A motor mount on a small aircraft lies under two carbon tubes, one on each side of the rotor. A cap over each tube holds it down on the mount. Datum: the tube's axis, at the middle of the grip.

- The tube is 6 mm in diameter. It ends 6.5 mm from the datum on the rotor's side.
- The mount is 16 mm wide. Its top face is 0.3 mm below the tube's axis, and it is tapped M2 at (±3.5, ±5.4), x along the tube.
- The rotor lifts with 8 N, 19.5 mm from the datum, and prises the tube against the cap.
- Propeller blades pass overhead. Cap and screw heads, which are 2 mm high, must stay below 7.5 mm above the axis.
- Dry and damp air must not loosen the grip.
- 48 are needed a year.

The rotor's moment about the grip is 8 x 19.5 = 156 N mm. Over the 7 mm between the screw pairs that is 22 N on one pair, or 11 N a screw. Four M2 screws are ample.

The cap is 13 mm long, so it covers the tube right to its end, and 16 mm wide to match the mount. Its top is 4.5 mm above the axis. With screw heads it reaches 6.5 mm, under the blades. That leaves 1.5 mm over the tube. If 22 N bears there on half the cap's length, bending across the 10.8 mm screw spacing gives about 24 MPa.

I choose acetal because it takes up little water, so the groove keeps its size. The underside starts 0.3 mm above the axis, so the screws close on the tube and not on the mount. It is a small milled block with 2.2 mm holes and a 0.4 mm top chamfer.

The part in build123d (millimetres):

```python
"""Mount cap."""

from build123d import *

M2_CLEAR = 2.2
TUBE_D = 6
SPLIT = 0.3  # from the tubes' plane to each half
MOUNT_W = 16
MOUNT_CORNER = 2
CAP_L, CAP_TOP, CAP_EDGE = 13, 4.5, 0.4
CAP_SCREWS = [(x, y) for x in (-3.5, 3.5) for y in (-5.4, 5.4)]


def cap_plan():
    with BuildSketch() as plan:
        RectangleRounded(CAP_L, MOUNT_W, MOUNT_CORNER)
    return plan.sketch


with BuildPart() as cap:
    with BuildSketch(Plane.XY.offset(SPLIT)):
        add(cap_plan())
    extrude(amount=CAP_TOP - SPLIT)
    chamfer(cap.edges().group_by(Axis.Z)[-1], CAP_EDGE)
    Cylinder(TUBE_D / 2, 2 * CAP_L, rotation=(0, 90, 0), mode=Mode.SUBTRACT)
    with Locations(*CAP_SCREWS):
        Hole(M2_CLEAR / 2)

result = cap.part
```
